- Job: carries the foot of a robot's column on the two beams below it. Datum: the column's axis, x along the beams.
- Column: 247.5 mm square, standing on top. Its end has no threads. Eight corner brackets hold it, two on each side, and each takes an M8 screw downward at (±90, ±146.25) and (±146.25, ±90). The brackets are 43 wide, reach 45 from the column and have 7 mm under the screw head.
- Beams: two profiles, 45 wide, with centrelines at y = ±146.25 and their ends at x = 180. Each has a slot for M8 nuts along its top. Between them is a gap of 247.5 mm, crossed at x = 135 to 180 by a third.
- Load: up to 800 Nm of tilt from the arm.
- Floor plan: stay within 450 x 450 mm.
- One per cell, 100 a year.

Nothing lies under the column, so this plate has to bridge the gap between the beams. It is 405 mm square and 22.5 mm thick, milled from 6061-T6 plate.

An 800 Nm tilt puts 800 / 0.2475 = 3.2 kN on one side of the column, or 1.6 kN on each bracket. The brackets pull the plate up, and only its four screws into the beams hold it down, up to 67.5 mm from a bracket's screw. On the 79 mm strip outside the column, less the 8 mm thread in it, that bends the plate to about 18 MPa; 6061-T6 yields at about 240.

Eight M8 threads go right through for the brackets. Four screws at (±157.5, ±146.25) hold the plate to the beams' slots, outside the brackets. Their heads lie in 14 mm counterbores: 12 mm of metal stays under each, and the other 10.5 mm hides a head 8 mm high.

The corners are cut off by 20 mm and the edges broken by 0.4, because the plate sits at shin height.

CAD program (CadQuery, mm):

```python
"""Base plate."""

import cadquery as cq

CLEAR = {2.5: 2.9, 3: 3.4, 4: 4.5, 5: 5.5, 6: 6.6, 8: 9}
EDGE_BREAK = 0.4
GRID = 45  # 45 x 90 profile with slots for M8 nuts
HALF = GRID / 2
HEAVY_T = 22.5
COLUMN_W = 247.5
TIE_Y = COLUMN_W / 2 + HALF
BASE_PLATE_W = 405
PLATE_CORNER = 20
BASE_PLATE_SCREWS = [(x, y) for x in (-157.5, 157.5) for y in (-TIE_Y, TIE_Y)]
BASE_PLATE_TAPS = [p for s in (-90, 90) for t in (-TIE_Y, TIE_Y) for p in ((s, t), (t, s))]
PLATE_BORE_D, PLATE_GRIP = 14, 12  # counterbores, and the metal under them

result = (
    cq.Workplane("XY")
    .box(BASE_PLATE_W, BASE_PLATE_W, HEAVY_T, centered=(True, True, False))
    .edges("|Z")
    .chamfer(PLATE_CORNER)
    .faces("|Z")
    .edges()
    .chamfer(EDGE_BREAK)
    .faces(">Z")
    .workplane(origin=(0, 0, HEAVY_T))
    .pushPoints(BASE_PLATE_SCREWS)
    .cboreHole(CLEAR[8], PLATE_BORE_D, HEAVY_T - PLATE_GRIP)
    .faces(">Z")
    .workplane(origin=(0, 0, HEAVY_T))
    .pushPoints(BASE_PLATE_TAPS)
    .hole(8)
    .faces(">Z")
    .edges("%CIRCLE")
    .chamfer(EDGE_BREAK)
)
```
